M3 x 10 pan head screws (head 5.6 x 2.4 mm) hang in a track. This part pushes the first one 15 mm sideways to a drop hole. x runs that way from the waiting screw's axis, y toward the queue, z up from the track.
- Track: 4 mm thick, slot 3.3 mm wide; behind the screw a 2.3 mm slit reaches x = -9.5. Ceiling: z = 3.2.
- Channel below: y = -8.2 to 3.2, z = -17.2 to -4. The 6.1 mm drop hole leaves its floor at x = 15 and must be shut at rest, against an air blast.
- The queue waits during the stroke.
- Room: x = -17.5 at rest to 34.5 extended. A stop screw, tip at x = 34, y = -4.5, z = -14, meets the front end and ends the stroke.
- Cylinder rod, 68 N, at y = -2.5, z = -13.5: neck 4 x 2.7 mm from x = -17, then button 6.5 x 2.5 mm.
- A fixed 3 mm sensor nose, tip at x = 18.5, watches the shank along y = 0, z = -7.6.
- 10,000 screws a shift, dry; 1,200 parts a year.

A screw pushed by its shank would tilt, so a finger pushes the head's rim. It is 1.8 mm wide, rests in the slit and rises to z = 2.5, about the head's height. The shank hangs free in a notch 6.1 mm wide, through which the whole screw then drops.

Both ends have a task. At rest the front end, x = 19, covers the drop hole by 0.95 mm. Extended, the tail stands at x = -1.9 and its plain back still holds the next shank, with 0.4 mm to spare.

The rod's button sits in a T-slot open from top to bottom. The slide drops over it, and 0.2 mm of play beside the neck keeps a misaligned cylinder from jamming it. A 3.5 mm bore swallows the sensor's nose and lets its beam through.

Dry running calls for stainless 420, milled soft, hardened to 52 HRC and ground on its running faces. In a jam the finger sees 68 x 6.6 / (1.8 x 4.95² / 6) = 61 MPa.

CAD program (CadQuery, mm):

```python
"""Notched slide. Its finger pushes the head's rim along the track, so the shank hangs free and plumb in the notch until it drops.
Its plain back holds the queue over the whole stroke; at rest its underside shuts the drop hole against the blast."""

import cadquery as cq

FEED_BORE = 6.1  # passes the head
CHEEK_T = 8
CHEEK_X = (-18, 40.5)
TRACK_T = 4
FINGER_X = -8
FINGER_W = 1.8
FINGER_TOP = 2.5
SLIDE_X, SLIDE_Y, SLIDE_LOW, SLIDE_PLAY = (-16.9, 19), (-8.2, 3.2), -17.2, 0.05
SLIDE_TOP = -TRACK_T - 2 * SLIDE_PLAY
NECK_D = 4
NECK_L = 2.7
BUTTON_D = 6.5
BUTTON_L = 2.5
SIGHT_D = 3.5
SENSOR_Z = -7.6
PUSHER_AXIS = (sum(SLIDE_Y) / 2, -13.5)
PUSHER_OUT = 5
PUSHER_X = CHEEK_X[0] - CHEEK_T / 2
T_SLOT_NECK, T_SLOT_HEAD, T_SLOT_FLOAT = NECK_D + 0.4, BUTTON_D + 1, 0.1  # its widths, and the button's play each way along the rod
T_SLOT_LIP = PUSHER_X + PUSHER_OUT + NECK_L - T_SLOT_FLOAT
T_SLOT_FLOOR = T_SLOT_LIP + BUTTON_L + 2 * T_SLOT_FLOAT


def block(xs, ys, zs):
    size = [b - a for a, b in (xs, ys, zs)]
    return cq.Workplane("XY").box(*size, centered=False).translate((xs[0], ys[0], zs[0]))


def about(middle, size):
    return middle - size / 2, middle + size / 2


def t_slot(zs):
    """The slot that takes the rod button."""
    neck = block((SLIDE_X[0] - 1, T_SLOT_FLOOR), about(PUSHER_AXIS[0], T_SLOT_NECK), zs)
    head = block((T_SLOT_LIP, T_SLOT_FLOOR), about(PUSHER_AXIS[0], T_SLOT_HEAD), zs)
    return neck.union(head)


high = (SLIDE_LOW + SLIDE_PLAY, SLIDE_TOP)
slide = block(SLIDE_X, (SLIDE_Y[0] + SLIDE_PLAY, SLIDE_Y[1] - SLIDE_PLAY), high)
slide = slide.union(block((FINGER_X, 0), about(0, FINGER_W), (high[1], FINGER_TOP)))

# takes one screw
notch = (
    cq.Workplane("XY", origin=(0, 3, high[0]))
    .slot2D(6 + FEED_BORE, FEED_BORE, 90)
    .extrude(FINGER_TOP - high[0])
)

# passes over the sensor's nose, and lets its beam out behind the notch
sight = (
    cq.Workplane("YZ", origin=(SLIDE_X[0], 0, SENSOR_Z))
    .circle(SIGHT_D / 2)
    .extrude(SLIDE_X[1] - SLIDE_X[0])
)

result = slide.cut(notch).cut(t_slot(high)).cut(sight)
```
